Each of an aircraft's two antenna booms ends in this piece, so 80 are needed a year. Measured from its inner end, a slit coupler with a 32.2 mm bore grips the first 98 mm, with an M5 cross bolt at 30 mm. On one boom, two clamps for a 32 mm round, each 18 mm wide, sit at 269 and 333 mm and carry a 0.7 kg antenna set; a 3.5 mm antenna lead comes along the inside and must get out between coupler and clamps. On the other boom, a fitting with a 32.3 mm bore is bonded over the last 41 mm. The length may reach 450 mm. Landings bring 3 g, and the air is salty.

The antenna set pulls with 0.7 x 9.81 x 3 = 21 N, 203 mm outside the coupler. In a 32 x 1.5 mm tube that is only 4 MPa, so stock 6061-T6 tube is ample; the wall is thicker than bending asks for.

I saw it to 378 mm. That leaves 36 mm beyond the outer clamp, enough for an end plug. A 5.2 mm hole through both walls, 30 mm from the inner end, takes the cross bolt.

The lead leaves through an 11 mm hole in one wall at 129 mm, its edge 25 mm clear of the coupler, with room for a rubber grommet that keeps the edge off the cable. Both booms use the same drilled piece, which saves a second part; on the boom with the bonded fitting the hole stays unused. Paint covers the outside, except for the first 98 mm and the last 41 mm, which are masked: the fitting's adhesive must grip bare metal, not paint, and a coat 0.07 mm thick would take 0.14 mm of the coupler's 0.2 mm play. Where the outer end stays in the open, bare 6061 only pits lightly in salty air.

CAD program (CadQuery, mm):

```python
"""Outer boom."""

import cadquery as cq

TUBE_WALL = 1.5
OUTER_D = 32
COUPLER_X = 575
COUPLER_SEAT = 30
COUPLER_WEB = 2
COUPLER_BOLT = 62
BOOM_END, COAX_EXIT, COAX_EXIT_D = 985, 736, 11
OUTER_L = BOOM_END - COUPLER_X - COUPLER_SEAT - COUPLER_WEB

OUTER_HOLE = COUPLER_BOLT - COUPLER_SEAT - COUPLER_WEB
COAX_HOLE = COAX_EXIT - (BOOM_END - OUTER_L)
d = OUTER_D
wall = TUBE_WALL
length = OUTER_L
holes = [(OUTER_HOLE, 5.2, OUTER_D), (COAX_HOLE, COAX_EXIT_D, 8)]

part = cq.Workplane("XY").circle(d / 2).circle(d / 2 - wall).extrude(length)
for z, hole_d, depth in holes:
    part = part.cut(
        cq.Workplane("XZ", origin=(0, d / 2, z)).circle(hole_d / 2).extrude(depth)
    )

result = part
```
